The thumb piece that frees a centrifuge rotor slides in a 25 mm bore in the rotor's handle and drives a release rod 9 mm down, under up to 44 N. From the rotor's foot, the bore runs from a step at 112 mm to 128 mm, inside a rim that stands at 132.5 mm. The rod's 6.97 mm stem ends at 128 mm and carries an M5 thread up to 137 mm, and a 10 mm return spring, standing at 100 mm, pushes up on the button at 124 mm and goes solid at about 11 mm length; 2,000 a year, autoclaved at 121 °C.

The spring must never be the stop. The button's lower edge sits at 121 mm, so it lands on the step at 112 mm after exactly 9 mm, with the spring still 15 mm long.

The top stands at 144.5 mm, 12 mm above the rim. Fully pressed it is still 3 mm proud, so the thumb doesn't bottom on the handle first.

It is turned from 6061 bar and anodised. The diameter is 24.85 mm, which leaves 0.15 mm of play less the coating. From below, an 11 mm pocket takes the spring's end, a 7 mm socket centres the stem, and the M5 thread runs to 139 mm, 2 mm past the rod's tip, so the rod can't bottom in it. A shallow ring groove runs round the side.

The part in FreeCAD (millimetres):

```python
"""Button."""

import math

import FreeCAD as App
import Part
from FreeCAD import Vector

button_bore, button_play, button_top, button_edge, ring_z = 25, 0.15, 144.5, 0.8, 138.5
button_foot = 121
stem_d = 7
socket_l = 4
rod_thread = 5
rod_thread_l = 9
spring_pocket, spring_z = 11, 124


def rounded(*corners):
    """A closed outline in the XZ plane, through corners (x, z) or (x, z, radius)."""
    points = [Vector(c[0], 0, c[1]) for c in corners]
    runs = []
    for i, corner in enumerate(corners):
        p = points[i]
        if len(corner) == 2:
            runs.append([p])
            continue
        radius = corner[2]
        back = (points[i - 1] - p).normalize()
        ahead = (points[(i + 1) % len(points)] - p).normalize()
        half = back.getAngle(ahead) / 2
        setback = radius / math.tan(half)
        middle = (back + ahead).normalize() * (radius / math.sin(half) - radius)
        runs.append([p + back * setback, p + middle, p + ahead * setback])

    edges = []
    for i, run in enumerate(runs):
        edges.append(Part.LineSegment(runs[i - 1][-1], run[0]).toShape())
        if len(run) == 3:
            edges.append(Part.Arc(*run).toShape())
    return Part.Face(Part.Wire(edges))


def turned(*corners):
    """An outline of (r, z) corners, revolved about Z."""
    return rounded(*corners).revolve(Vector(0, 0, 0), Vector(0, 0, 1), 360)


button_r, ring_w = (button_bore - button_play) / 2, 1.6
button_ring = [(button_r, ring_z - ring_w / 2), (button_r - 0.5, ring_z, 0.4), (button_r, ring_z + ring_w / 2)]
stem_top = spring_z + socket_l
rod_top = stem_top + rod_thread_l
button_tap = rod_top + 2

button = turned((0, button_foot), (button_r - 0.5, button_foot), (button_r, button_foot + 0.5), *button_ring, (button_r, button_top, button_edge), (0, button_top))
foot = Vector(0, 0, button_foot)
button = button.cut(Part.makeCylinder(rod_thread / 2, button_tap - button_foot, foot))
button = button.cut(Part.makeCylinder(stem_d / 2, stem_top - button_foot, foot))
button = button.cut(Part.makeCylinder(spring_pocket / 2, spring_z - button_foot, foot))

result = button
Part.show(result)
```
